Two forward cameras on a street robot look out through a dark front pane, and I'd like you to design it. The pane should hide the cameras from passers-by while they still see through it.

Its bed is 411 mm long between end stops, 84 mm high between gaskets, and 4.5 mm deep, including whatever fixes the pane. The front should end flush. Behind lies an aluminium frame with two openings of 177.5 x 56 mm, 16 mm apart, so there is a border all round to bear on. The cameras sit 90 mm either side of the middle.

The robot stands in full sun; take 70 °C for a dark surface and 20 °C at fitting. Rain must stay out. There is no load but wind and cleaning. Thirty a year.

The pane must be clear enough for cameras, dark, and stable outdoors. Smoked acrylic does that, and a laser cuts it from sheet with a clean edge.

Heat decides the length. Acrylic grows about 0.07 mm per metre and degree: 0.409 m x 50 degrees gives 1.4 mm, or 0.7 mm at each end. A pane of 409 mm in the 411 mm bed has 1 mm at each end, so it doesn't jam and bow. The height is 82 mm, which leaves 1 mm above and below.

Screws would crack it as it moves, so it has no holes. It is 3 mm thick, and the other 1.5 mm of the bed is for foam glazing tape, which seals the border and shears as the pane grows. The corners are rounded by 1 mm. The shape is the same either way up.

CAD program (CadQuery, mm):

```python
"""Visor."""

import cadquery as cq

HALF = 317.5
BAND_H = 86
CORNER_W = 125
PANE = 3
VISOR_LAP = 12
BAND_GASKET = 1
HOUSING_H = BAND_H - 2 * BAND_GASKET
VISOR_HALF = HALF - CORNER_W

result = (
    cq.Workplane("XY")
    .rect(2 * (VISOR_HALF + VISOR_LAP), HOUSING_H - 2)
    .extrude(PANE)
    .edges("|Z")
    .fillet(1)
)
```
